One side of the fork that holds an arm's foot on a sliding carriage. Datum: the pivot's axis, x forward, y outward from the arm's mid-plane.

- The carriage's steel base has its top 103 mm below the axis and runs from x = -146 to 74. Its screw heads leave y = 97 to 133 free.
- A link swings on the same shaft, out to y = 98.
- The shaft passes with a 50 mm shoulder. Its flange, 76 mm across and 5 thick, must sit sunk and takes four M6 screws on a 63 mm circle.
- A 25 mm bracket for the ball nut stands on the base from x = -110 to -85, rises to 29 mm below the axis, and is welded to the outer face.

The slide pushes with up to 19 kN, and at the lift drive's peak the arms press the pivot down with about 26 kN; both are shared with the opposite side. 120 a year.

The screw heads leave 36 mm, and 25 mm S355 plate fits there from y = 101 to 126, 3 mm clear of the link. It is laser cut and welded to the base. The pivot is bored only afterwards, in line with the opposite side, since welding would pull a finished bore out of line.

The seat is a 50 mm bore with a 78 mm recess, 12 deep, for the flange, and four M6 threads in its floor. Both loads together come to √(19² + 26²) = 32 kN, half of it on this side, so the remaining 13 mm carries 16,000 / (50 × 13) = 25 MPa, which is little for S355. A 45 mm radius round the pivot leaves a 6 mm rim outside the recess.

The foot spreads from x = -138 to 70, with a ledge at each end for the weld. A shoulder of 14 mm radius at x = -110, 36 mm below the axis, backs the nut bracket over its full height, so that the screw's push goes into the plate and not only into the base.

The model, in CadQuery:

```python
"""Far reach cheek, drawn with x forward and y up from the pivot's axis; z = 0 is the outer face, and z runs inward."""

import math
import cadquery as cq

D = cq.Vector(58, 1623)
LEAD_IN = 0.8
BED_Z = 1441
BED_T = 15
BED_TOP = BED_Z + BED_T
REACH_RAIL_SEAT = 4
REACH_BLOCK = (112, 70, 48)
BASE_T = 20
BASE_X = (-146, 74)
CHEEK_T = 25
CHEEK_R = 45
BASE_Z = BED_TOP - REACH_RAIL_SEAT + REACH_BLOCK[2]
BRACKET_X = -85
BRACKET_T = 25
SHOULDER_D = 50
SHAFT_PCD = 63
RECESS_D = 78
RECESS = 12


def polar(radius, angle, centre=(0, 0)):
    return centre[0] + radius * math.cos(math.radians(angle)), centre[1] + radius * math.sin(math.radians(angle))


def wrap(*discs):
    """The outline of a string drawn round discs (x, y, radius), listed anticlockwise."""
    pairs = list(zip(discs, discs[1:] + discs[:1]))
    normals = [math.degrees(math.atan2(q[1] - p[1], q[0] - p[0]) - math.acos((p[2] - q[2]) / math.dist(p[:2], q[:2]))) for p, q in pairs]
    outline = cq.Workplane("XY").moveTo(*polar(discs[0][2], normals[-1], discs[0]))
    for k, (p, q) in enumerate(pairs):
        if p[2]:
            sweep = (normals[k] - normals[k - 1]) % 360
            outline = outline.threePointArc(polar(p[2], normals[k - 1] + sweep / 2, p), polar(p[2], normals[k], p))
        outline = outline.lineTo(*polar(q[2], normals[k], q))
    return outline.close()


def shaft_seat(body):
    """The bore for a pivot shaft, with the recess and threads for its flange."""
    return (
        body.faces("<Z")
        .workplane(origin=(0, 0, 0))
        .cboreHole(SHOULDER_D, RECESS_D, RECESS)
        .polarArray(SHAFT_PCD / 2, 45, 360, 4)
        .hole(6)
        # lead-in at the bore's mouth, on the recess floor
        .edges("%CIRCLE")
        .filter(lambda e: abs(e.radius() - SHOULDER_D / 2) < 0.01 and abs(e.Center().z - RECESS) < 0.01)
        .chamfer(LEAD_IN)
    )


def reach_cheek(shoulder):
    foot = BASE_Z + BASE_T - D.y
    cheek = wrap((0, 0, CHEEK_R), shoulder, (BASE_X[0] + 8, foot, 0), (BASE_X[1] - 4, foot, 0)).extrude(CHEEK_T)
    return shaft_seat(cheek)


result = reach_cheek((BRACKET_X - BRACKET_T, -36, 14))
```
